- Fixed piston of an SF6 puffer interrupter. It also carries 1,600 A from the sliding cylinder to the housing and guides the moving rod.
- Datum: the housing's flat top, with a 90 mm neck, six M8 threads on a 132 mm circle and, midway between them, six 16 mm gas ports on 128 mm that stay open. A porcelain register, 160 mm bore and 14 mm high, stands round it.
- Cylinder: bore 100.06 mm. Its rim is at 17 mm when open, and at 112 mm closed, briefly 115. Its head is at 166 mm when open.
- Contact band and sealing ring: each 12 mm high, on 97 mm diameter.
- Rod: 28 mm, in two bushes 32 × 15 mm, the lower one in a 76 × 15 mm disc. Its side vent rises to 34 mm.
- Refill valve on top: a ring plate 76/38 mm, three M4 screws on 60 mm.
- 600 a year.

One aluminium casting does the piston's three jobs: it compresses gas, conducts and guides. It is sand cast, turned all over and silver plated for the current joints. The spigot and both guide seats are turned in one holding, so the rod runs true to the housing.

- **Foot:** a spigot of 89.9 mm centres it in the neck. The flange of 159.75 mm centres the porcelain, and is 12 mm thick, below the register's 14. Six holes continue the gas ports.
- **Tube:** 92 mm outside. Its thinnest ring, over a 77 mm bore, has 1,990 mm², so 1,600 A makes 0.8 A/mm².
- **Head:** 99 mm, 0.5 mm clear of the cylinder. The band's groove starts at 116 mm, above the rim of the closed cylinder.
- **Guides:** the lower seat starts at 36 mm, just above the rod's vent; the bushes' centres are 103 mm apart.
- **Crown:** 15 mm thick, with six 12 mm ports on a 56 mm circle. The valve plate overlaps them by 3 mm inside and 4 mm outside.

CAD program (CadQuery, mm):

```python
"""Piston. The fixed piston on its tube; it carries the current from the contact band down to the housing, whose neck centres it."""

from math import cos, radians, sin
import cadquery as cq


def polar(radius, angle, centre=(0, 0)):
    return centre[0] + radius * cos(radians(angle)), centre[1] + radius * sin(radians(angle))


def bolt_circle(diameter, count, start=0):
    return [polar(diameter / 2, start + 360 * k / count) for k in range(count)]


SPIGOT_PLAY = 0.1
CHAMBER_Z = 1886
REGISTER, REGISTER_PLAY = (160, 14), 0.25  # ground in line in both ends of the chamber, they centre the fixed contact over the piston
HOUSING_NECK = 90
SUPPORT_FLANGE, SUPPORT_FLANGE_T, SUPPORT_SCREWS = REGISTER[0] - REGISTER_PLAY, 12, bolt_circle(132, 6)
CHAMBER_PORT, CHAMBER_PORTS = 16, bolt_circle(128, 6, 30)  # 1200 mm2 from the chamber to the housing and its bursting disc
PISTON_TOP, PISTON_CROWN, PISTON_TUBE, PISTON_BORE, PISTON_GROOVE, PISTON_SPIGOT = 2040, 15, 92, 72, 97, 5
BAND_Z = 2002
PISTON_RING_Z = 2022
BAND_H = 12
GUIDE_Z, GUIDE_D, GUIDE_BUSH = 1922, 76, (28, 32, 15)
VALVE_PORT = 12
VALVE_PORTS = bolt_circle(56, 6)
VALVE_SCREWS = bolt_circle(60, 3, 30)
CYLINDER_BORE = 100
CLEARANCE = {4: 4.5, 5: 5.5, 6: 6.6, 8: 9, 10: 11, 12: 13.5, 16: 17.5}
CENTRE = [(0, 0)]


top, head, stem, groove = PISTON_TOP - CHAMBER_Z, CYLINDER_BORE / 2 - 0.5, PISTON_TUBE / 2, PISTON_GROOVE / 2
guide, skirt, crown = GUIDE_Z - CHAMBER_Z, BAND_Z - CHAMBER_Z - 6, top - PISTON_CROWN
rim, spigot, seat = SUPPORT_FLANGE / 2, (HOUSING_NECK - SPIGOT_PLAY) / 2, GUIDE_D / 2
outside = [(spigot - 1, -PISTON_SPIGOT), (spigot, 1 - PISTON_SPIGOT), (spigot, 0), (rim, 0), (rim, SUPPORT_FLANGE_T), (stem, SUPPORT_FLANGE_T),
           (stem, skirt - 10), (head, skirt)]
for z in (BAND_Z - CHAMBER_Z, PISTON_RING_Z - CHAMBER_Z):
    outside += [(head, z), (groove, z), (groove, z + BAND_H), (head, z + BAND_H)]
inside = [(PISTON_BORE / 2, crown), (PISTON_BORE / 2, guide + GUIDE_BUSH[2]), (seat, guide + GUIDE_BUSH[2]), (seat, guide), (seat + 0.5, guide - 2),
          (seat + 0.5, -PISTON_SPIGOT)]

piece = (
    cq.Workplane("XZ")
    .polyline([*outside, (head, top), (0, top), (0, crown), *inside])
    .close()
    .revolve(360, (0, 0), (0, 1))
)

# both corners of the flange's upper face, then the crown's edge and the end of the bore
piece = piece.edges("%CIRCLE").filter(lambda e: abs(e.Center().z - SUPPORT_FLANGE_T) < 0.001).fillet(2)
piece = piece.edges("%CIRCLE").filter(lambda e: min(abs(e.Center().z - crown), abs(e.Center().z - top)) < 0.001).fillet(1)

# crown: guide bush, valve ports and valve screws
piece = (
    piece.copyWorkplane(cq.Workplane("XY", origin=(0, 0, top)))
    .pushPoints(CENTRE).hole(GUIDE_BUSH[1], PISTON_CROWN)
    .pushPoints(VALVE_PORTS).hole(VALVE_PORT, PISTON_CROWN)
    .pushPoints(VALVE_SCREWS).hole(4, PISTON_CROWN)
)

# flange: screws and chamber ports
piece = (
    piece.copyWorkplane(cq.Workplane("XY", origin=(0, 0, SUPPORT_FLANGE_T)))
    .pushPoints(SUPPORT_SCREWS).hole(CLEARANCE[8], SUPPORT_FLANGE_T)
    .pushPoints(CHAMBER_PORTS).hole(CHAMBER_PORT, SUPPORT_FLANGE_T)
)

result = piece
```
